One hood carries a grab's tine and its hydraulic cylinder, and covers two 13.4 mm hoses that arch over the cylinder's upper eye. Positions are given outward and upward from the tine's pivot. Collars of 40 mm diameter pass through both sides at (0, 0) for the pivot and at (58, 70) for the cylinder; the tine is 86 mm wide over its bushes and needs 1 mm of play on each side. Below is a 12 mm plate with its top at -39, ending at -12; a 12 mm flange, with its underside at +67, has to be supported inward of -60. The rotator's body needs everything inward of -72 free above that flange. In a stall the cylinder pushes up with 43 kN. It works outdoors, and 600 are needed a year.

I make both cheeks and the roof from one 6 mm S355 plate, laser-cut and bent three times at 9 mm inside radius. That replaces two seams along the eaves and keeps both pairs of collar holes in one cut. The hood is 100 mm wide outside, so the cheeks stand 88 mm apart: the tine plus its play.

The roof slopes at 30 degrees to a ridge, which gives the hoses height in the middle where they arch. It ends at -60, clear of the rotator. Each cheek stands on a foot 86 mm long, and its heel drops past the end of the lower plate. A 34 mm ledge takes the flange from below, so the flange lies in place for welding. The cylinder's 43 kN splits into 21.6 kN for each cheek, and the rounded nose leaves 14 mm of plate outside that hole. The holes are 40.4 mm, so the collars can slide before they are welded.

The part in build123d (millimetres):

```python
"""Hood. Both cheeks and the peaked roof, bent from one plate."""

from math import cos, radians, tan
from build123d import *

PIVOT_R, PIVOT_Z = 172, 436
UPPER_PIN = (58, 70)  # from the pivot, outward and upward, as are the cheek's corners
WELD_GAP = 0.2  # round a piece that is set into a cut hole for welding
SIDE_PLAY = 1
PLATE_T = 12
FLANGE_TOP, LOWER_TOP = 515, 397
LOWER_REACH = 160
HOOD_W, HOOD_T, HOOD_BEND_R, ROOF_SLOPE = 100, 6, 9, 30
HOOD_IN, HOOD_OUT, HOOD_EAVE = -60, 58, 137  # the roof's inner and outer end, and the height of its eaves
HOOD_BEND_START = HOOD_EAVE - (HOOD_BEND_R + HOOD_T) * tan(radians(90 - ROOF_SLOPE) / 2)
HOOD_RIDGE = HOOD_EAVE + HOOD_W / 2 * tan(radians(ROOF_SLOPE))
FOOT_Z, LEDGE_Z, HEEL = LOWER_TOP - PIVOT_Z, FLANGE_TOP - PLATE_T - PIVOT_Z, LOWER_REACH - PIVOT_R
CHEEK_NOSE, CHEEK_CHIN = (100, 76, 50), (49, -50, 40)  # corners, each with its radius
WINDOW_LOW, WINDOW_HIGH = (-45, -3, 20), (-44, 39, 16)
TOE, TOE_H, LEDGE_END, LEDGE_H = -98, 8, -94, 14
HUB_LENGTH = 82
PIVOT_PIN_D = 25
BUSH_FLANGE_T = 2
PIVOT = dict(pin=PIVOT_PIN_D, d=40, wall=HOOD_W / 2, inner=HUB_LENGTH / 2 + BUSH_FLANGE_T + SIDE_PLAY, long=77, short=58)


def rounded(*corners, close=False):
    """A chain of lines through (x, y) and (x, y, radius) corners."""
    radii = [c[2] if len(c) > 2 else 0 for c in corners]
    return FilletPolyline([c[:2] for c in corners], radius=radii if close else radii[1:-1], close=close)


def cheek_outline(top):
    """A hood seen from the side, up to that height; the origin is the tine's pivot."""
    with BuildSketch() as cheek:
        with BuildLine():
            rounded((HOOD_OUT, top), (HOOD_OUT, HOOD_BEND_START), CHEEK_NOSE, CHEEK_CHIN, (HEEL, CHEEK_CHIN[1]), (HEEL, FOOT_Z), (TOE, FOOT_Z), (TOE, FOOT_Z + TOE_H),
                    WINDOW_LOW, WINDOW_HIGH, (LEDGE_END, LEDGE_Z - LEDGE_H), (LEDGE_END, LEDGE_Z), (HOOD_IN, LEDGE_Z), (HOOD_IN, top))
            Line((HOOD_IN, top), (HOOD_OUT, top))
        make_face()
        with Locations((0, 0), UPPER_PIN):
            Circle(PIVOT["d"] / 2 + WELD_GAP, mode=Mode.SUBTRACT)
    return cheek.sketch


with BuildPart() as hood:
    with BuildSketch(Plane.YZ):
        for inset, mode in ((0, Mode.ADD), (HOOD_T, Mode.SUBTRACT)):
            half, r = HOOD_W / 2 - inset, HOOD_BEND_R + HOOD_T - inset
            ridge = HOOD_RIDGE - inset / cos(radians(ROOF_SLOPE))
            eave = ridge - half * tan(radians(ROOF_SLOPE))
            with BuildLine():
                side = rounded((-half, -HOOD_RIDGE), (-half, eave, r), (0, ridge, r), (half, eave, r), (half, -HOOD_RIDGE))
                Line(side @ 0, side @ 1)
            make_face(mode=mode)
    extrude(amount=HOOD_RIDGE, both=True)
    extrude(Plane.XZ * cheek_outline(HOOD_RIDGE), HOOD_W, both=True, mode=Mode.INTERSECT)

result = hood.part
```
